Lifting a quarter of a 170 g quadcopter, this propeller turns anticlockwise seen from above, at 13,500 rpm in hover and 17,000 rpm at most. It sits on a motor's flat seat 8.8 mm across, which is the datum, with a 1.5 mm shaft standing 4.5 mm proud and two tapped M2 holes, 2.6 mm deep and 5 mm apart across the axis, for screws 7 mm long with 3.5 mm heads. Posts around it come in to 40.6 mm radius at the height of the blade tips, and a strut top lies 10 mm below the seat. The motor gives 3.7 mN·m in hover and 5.9 mN·m at peak, users change the propeller themselves and must be able to tell its hand, and 100,000 a year are needed.

Blades at 17,000 rpm that may still hit things need a tough plastic, so I mould polycarbonate. Four blades reach 35.9 mm radius and leave about 4.7 mm to the posts.

From 17 mm outwards the twist keeps a constant pitch of about 47 mm: 24° at 17 mm radius and 13° at 34 mm. The chord is widest at mid-span, about 14 mm. Blades are 1.15 to 1.4 mm thick, and their edges stay at 0.75 mm so that the melt fills them. At full speed a blade of about 0.45 g pulls 0.00045 × 0.02 × 1,780² = 29 N. On some 9 mm² of root that is 3 MPa, which is harmless. Knocks are not: polycarbonate loses most of its toughness at a sharp notch, so a blade that met the hub in a sharp corner could snap off there when it hits something. The roots therefore flare into the hub, with a radius of 0.7 mm, half the blade's thickness, where they leave the blade. They still meet the hub at a blunt angle, about 135°, but the root is half as thick again there. A blade that ran into the hub at 37° would leave only 0.4 mm of the hub's height over its leading edge and 0.2 mm under its trailing edge, too little for the flare, so the blade flattens to about 30° at the root.

The shaft centres the hub and the two screws drive it. Their heads sit in a shallow slot. Two blind holes between the screws bring the hub's thickest lumps down from 4.4 mm to about 3.2 mm, at the flared blade roots, so it sinks less. Arrows on top show the way of turning.

Under each blade, the lower half of the mould shapes the hub's side. If that side narrowed upward by 1°, as it does between the blades, it would hook the steel, by 0.06 mm at the leading edge and less toward the trailing edge. So it leans the other way under the whole blade, from 5.05 mm radius at the seat to 5.11 mm where the leading edge's flare begins.

CAD program (FreeCAD, mm):

```python
"""Propeller A."""

import math
import FreeCAD as App
import Part
from FreeCAD import Vector

DRAFT = 1
PIN_SLOPE = 0.009  # the least draft, on core pins and slides
LEAD_IN = 0.3
ARROW = [(-0.8, -1.1), (0.8, -1.1), (0, 1.3)]
ARROW_DEPTH = 0.2
HUB_ARROW_R = 3.4
MOTOR_SHAFT_D = 1.5
PROP_SCREW_R, PROP_SCREW_ANGLE = 2.5, 45  # T-mount: two M2 screws 5 apart, beside the 1.5 shaft
HUB_R, HUB_H, HUB_SCREW_Z, PROP_SCREW_HEAD_D = 5.2, 5.5, 5, 3.5
BLADES, BLADE_CAMBER = 4, 0.04
HUB_UNDER_R = 5.05  # at the seat under the blades, where the lower half of the mould shapes the hub's side
BLADE_EDGE = 0.75  # thick enough to fill
ROOT_R = 0.7  # the blades flare into the hub, as polycarbonate snaps at a sharp corner
BLADE = [  # radius, trailing and leading edge across, their heights, thickness
    (3.8, -3.05, 3.2, 1.2, 4.05, 1.4),  # the root lies flatter, so that its flare fits the hub's height; the edges flare too
    (4.4, -2.72, 2.88, 1.05, 4.15, 1.4),
    (5, -2.65, 2.94, 0.8, 4.38, 1.39),
    (5.5, -2.91, 3.26, 0.55, 4.56, 1.38),
    (6, -3.17, 3.57, 0.32, 4.71, 1.37),
    (6.5, -3.42, 3.86, 0.12, 4.83, 1.36),
    (7.5, -3.9, 4.4, -0.2, 5, 1.35),
    (12, -5.7, 6.1, -0.9, 5.1, 1.25),
    (17, -6.3, 6.9, -0.8, 5, 1.2),
    (22, -6.2, 6.8, 0, 4.5, 1.15),
    (27, -5.5, 6.2, 0.8, 4.1, 1.15),
    (31, -4.6, 5.2, 1.5, 3.9, 1.15),
    (34, -3.6, 3.6, 2, 3.6, 1.15),
    (35.8, -2.4, 1.2, 2.3, 3.1, 1.15),
]
ORIGIN, Z_AXIS = Vector(0, 0, 0), Vector(0, 0, 1)


def polar(r, angle):
    return r * math.cos(math.radians(angle)), r * math.sin(math.radians(angle))


def flat(points):
    return Part.Face(Part.makePolygon([Vector(*p) for p in points + points[:1]]))


def peg(d, z0, z1, at=(0, 0), draft=DRAFT):
    """A boss or core pin, d across at z0 and narrowing toward z1."""
    height = z1 - z0
    return Part.makeCone(d / 2, d / 2 - height * math.tan(math.radians(draft)), height, Vector(*at, z0))


def turned(profile):
    """An outline of (r, z) revolved about Z."""
    return flat([(r, 0, z) for r, z in profile]).revolve(ORIGIN, Z_AXIS, 360)


def screw_hole(d, z0, z1):
    """A cored hole with a lead-in at its mouth, z0."""
    way = math.copysign(1, z1 - z0)
    return turned([(0, z0), (d / 2 + LEAD_IN, z0), (d / 2, z0 + way * LEAD_IN), (d / 2 - PIN_SLOPE * abs(z1 - z0), z1), (0, z1)])


def spun(shape, angles):
    return [shape.rotated(ORIGIN, Z_AXIS, angle) for angle in angles]


def arrow(r, z):
    return flat(ARROW).extrude(Vector(0, 0, -ARROW_DEPTH)).translated(Vector(r, 0, z))


def slot(length, width, z0, z1):
    """A slot along X, length between the centres of its ends."""
    x, r = length / 2, width / 2
    outline = Part.Wire([
        Part.makeLine(Vector(-x, -r, z0), Vector(x, -r, z0)),
        Part.Arc(Vector(x, -r, z0), Vector(x + r, 0, z0), Vector(x, r, z0)).toShape(),
        Part.makeLine(Vector(x, r, z0), Vector(-x, r, z0)),
        Part.Arc(Vector(-x, r, z0), Vector(-x - r, 0, z0), Vector(-x, -r, z0)).toShape(),
    ])
    return Part.Face(outline).extrude(Vector(0, 0, z1 - z0))


def blade_line(row, side):
    """The upper (side 1) or lower (-1) line of a blade's section, from the trailing to the leading edge."""
    r, y0, y1, z0, z1, thick = row
    points = []
    for k in range(7):
        s = k / 6
        belly = 4 * s * (1 - s)
        flare = max(0, HUB_R + ROOT_R - max(HUB_R - 0.2, math.hypot(r, y0 + (y1 - y0) * s))) ** 2 / (2 * ROOT_R)  # grows no further inside the hub
        half = ((BLADE_EDGE + (thick - BLADE_EDGE) * belly * (0.7 + 0.6 * s)) / 2 + flare) * math.hypot(1, (z1 - z0) / (y1 - y0))
        points.append(Vector(r, y0 + (y1 - y0) * s, z0 + (z1 - z0) * s + BLADE_CAMBER * (y1 - y0) * belly + side * half))
    curve = Part.BSplineCurve()
    curve.interpolate(Points=points, Parameters=[float(k) for k in range(7)])
    return curve


def blade_section(row):
    upper, lower = blade_line(row, 1), blade_line(row, -1)
    return Part.Wire([
        upper.toShape(),
        Part.makeLine(upper.EndPoint, lower.EndPoint),
        lower.toShape(),
        Part.makeLine(lower.StartPoint, upper.StartPoint),
    ])


PROP_SCREWS = [polar(PROP_SCREW_R, PROP_SCREW_ANGLE + a) for a in (0, 180)]


def make_propeller_a():
    blade_angles = range(0, 360, 360 // BLADES)
    blade = Part.makeLoft([blade_section(row) for row in BLADE], True, False, False, 8)
    under = flat([(3, -2.5, 0), (3, 3.5, 0), (3, 3.1, 3.8), (3, -2.5, 0.4)]).extrude(Vector(3, 0, 0))  # ends inside the blade's root
    core = peg(2 * HUB_UNDER_R, 0, HUB_H, draft=-DRAFT).rotated(ORIGIN, Z_AXIS, 180)  # seam on the far side from the cut

    propeller = peg(2 * HUB_R, 0, HUB_H)
    propeller = propeller.makeChamfer(0.3, [e for e in propeller.Edges if e.CenterOfMass.z > HUB_H - 0.01])
    propeller = propeller.cut(spun(under.cut(core), blade_angles))  # draft toward the lower half of the mould
    propeller = propeller.fuse(spun(blade, blade_angles)).removeSplitter()
    propeller = propeller.cut(screw_hole(MOTOR_SHAFT_D + 0.1, 0, HUB_H))
    # seat of the screws' heads
    seat = slot(2 * PROP_SCREW_R, PROP_SCREW_HEAD_D + 0.2, HUB_SCREW_Z, HUB_H)
    propeller = propeller.cut(seat.rotated(ORIGIN, Z_AXIS, PROP_SCREW_ANGLE))
    propeller = propeller.cut([peg(2.2, 0, HUB_SCREW_Z, at, 0.6) for at in PROP_SCREWS])
    propeller = propeller.cut([peg(2.4, 0, HUB_H - 1.3, polar(PROP_SCREW_R + 0.5, PROP_SCREW_ANGLE + a)) for a in (90, 270)])  # thin the hub between the screws
    propeller = propeller.cut(spun(arrow(HUB_ARROW_R, HUB_H), (PROP_SCREW_ANGLE + 90, PROP_SCREW_ANGLE + 270)))
    return propeller


result = make_propeller_a()
Part.show(result)
```
